Torque has to pass from a gear wheel to a lead screw without any thrust passing back. This part sits on the screw and drives it; the wheel slides on it.

Datum is the rear face of the screw's ball bearing, positive to the rear. The inner ring there is 16 mm outside, and the part must not touch the outer ring. The screw's end is 10 mm in diameter with two flats 8.4 mm apart, up to +12 mm; beyond that only an M8 thread continues. An M8 nut, 13 mm across flats, clamps at +15 mm and holds part and bearing together.

The wheel's socket opens at +6 mm and is 10 mm deep. It has eight straight grooves, 4.1 mm wide and 20.6 mm across, with 17.1 mm between them, all narrowing by about 0.17 mm per side toward the bottom. The wheel needs 1 mm of axial float. Peak torque is 5.8 N m, at 80 rpm, in grease. Volume: 50,000 a year.

Splines outside and flats inside would mean slow cutting, but both are straight along the axis, so this can be pressed and sintered from steel powder in one stepped die.

The hub is 15 mm across and 6 mm long. It bears only on the bearing's inner ring and reaches the mouth of the socket. From there eight splines run 9 mm, to +15 mm, which leaves the 1 mm of float in a 10 mm socket. They are 3.5 mm wide, 20 mm across and 16.5 mm at the root, so there is 0.3 mm of play per side at the mouth and still over 0.1 mm at the narrow end. At 5.8 N m their sides would see about 6 MPa if they bore along all 9 mm. At first they don't: the splines are straight and the grooves narrow, so they touch at the splines' rear ends, and the pressure there is many times higher until the grooves bed in. An endurance run at 5.8 N m has yet to show that this wear stays small and the wheel still slides.

The bore follows the screw with 0.04 mm per side: 10.08 mm round and 8.48 mm across flats. Over 12 mm of engagement the flats carry about 49 MPa on average. At 15 mm long the driver stands past the screw's shoulder, so the nut clamps it and not the shaft.

The model, in build123d:

```python
"""Spline driver."""

from build123d import *

SCREW_D = 14
BEARING_BORE = 10
SCREW_FLATS = 8.4
DRIVER_L, DRIVER_HUB_D, DRIVER_HUB_L, SPLINES, SPLINE_D, SPLINE_ROOT, SPLINE_W = 15, 15, 6, 8, 20, 16.5, 3.5
BASE = (Align.CENTER, Align.CENTER, Align.MIN)


def spline(play):
    """The straight-sided splines between driver and wheel."""
    with BuildSketch() as plan:
        with PolarLocations(0, SPLINES // 2, angular_range=180):
            Rectangle(SPLINE_D + 2 * play, SPLINE_W + 2 * play)
        Circle(SPLINE_ROOT / 2 + play)
    return plan.sketch


def driver_bore():
    with BuildSketch() as plan:
        Circle(BEARING_BORE / 2 + 0.04)
        Rectangle(SCREW_FLATS + 0.08, SCREW_D, mode=Mode.INTERSECT)
    return plan.sketch


with BuildPart() as part:
    Cylinder(DRIVER_HUB_D / 2, DRIVER_HUB_L, align=BASE)
    with BuildSketch(Plane.XY.offset(DRIVER_HUB_L)):
        add(spline(0))
    extrude(amount=DRIVER_L - DRIVER_HUB_L)
    extrude(driver_bore(), DRIVER_L, mode=Mode.SUBTRACT)

result = part.part
```
